For a toy wrench, design the end that grips the nuts. It works under a small bench. Sizes are from the nut's centre.

- Nuts: 25 square, 12 thick, corners rounded 2. Four stand in a row, 37 apart, so the next nut's face is 24.5 away.
- Other nuts, at the bench's ends, have a leg 19.5 to one side. The head must slip on past it.
- A quarter turn is needed between neighbours that stand square.
- Neck: a round peg, 8 across, in line with the nut's centre. It enters the head by 11 and is glued.
- Loads: a twist of 0.45 N m on the nut; a pull of 90 N in any direction at the handle's butt, 134 from the nut's centre.
- No metal, no sharp edges; it will be dropped.
- 20,000 a year.

Solid wood would split behind the opening, where the jaws pry it apart along the grain. I rout the head from 15 mm plywood with hardwood plies, whose crossed layers hold there, and varnish it.

The opening is 25.6, which gives the nut 0.6 of play. The head is 38 wide, so it passes the leg with 0.5 to spare and leaves jaws 6.2 thick. The twist loads one jaw with about 450 / 21 = 21 N near its end, or some 5 MPa at its root. 90 N across the butt is 12 N m and would break it: missed, for lack of room.

The round back reaches 24 from the nut's centre and the jaws' ends 19, so the head turns past the next nut's face at 24.5. The neck's 8.2 hole goes right through the 11.2 of wood behind the opening, so the peg has its full 11. Outer edges are rounded 1.

The part in CadQuery (millimetres):

```python
"""Wrench head. Lies flat, its round back on x = 0."""

import cadquery as cq

BOARD = 15  # thickness of the plywood
EDGE = 1
TIP_R = 1.5
GLUE, PLAY = 0.2, 0.6  # play in a glued joint, and between painted pieces that a child puts together
NOTCH_R = 2.8  # the router leaves the corners of the opening round
NUT = 25
TANG_D = 8
WRENCH_W, WRENCH_R, WRENCH_BLEND = 38, 22, 8  # a round head with flat cheeks, which swings a quarter turn between the row's nuts
WRENCH_BACK = 24  # from the nut's centre to the back of the head
JAW_W = NUT + PLAY  # the wrench's opening
THROAT = WRENCH_BACK - JAW_W / 2  # wood behind the opening


def soften(piece, radius=EDGE):
    """Rounds the outline of a flat piece on both faces."""
    return piece.faces("|Z").edges().fillet(radius)


cheeks = (
    cq.Workplane("XY")
    .slot2D(2 * WRENCH_BACK + WRENCH_W, WRENCH_W)
    .extrude(BOARD / 2, both=True)
)
jaw = (
    cq.Workplane("XY")
    .box(2 * JAW_W, JAW_W, 2 * BOARD)
    .edges("|Z")
    .fillet(NOTCH_R)
    .translate((THROAT + JAW_W, 0, 0))
)
tang_hole = cq.Workplane("YZ").circle((TANG_D + GLUE) / 2).extrude(WRENCH_BACK, both=True)

head = (
    cq.Workplane("XY")
    .center(WRENCH_R, 0)
    .circle(WRENCH_R)
    .extrude(BOARD / 2, both=True)
    .intersect(cheeks)
    .edges("|Z")
    .edges("<X")
    .fillet(WRENCH_BLEND)
    .cut(jaw)
    .edges("|Z")
    .edges(">X")
    .fillet(TIP_R)
)
head = soften(head).cut(tang_hole)

result = head
```
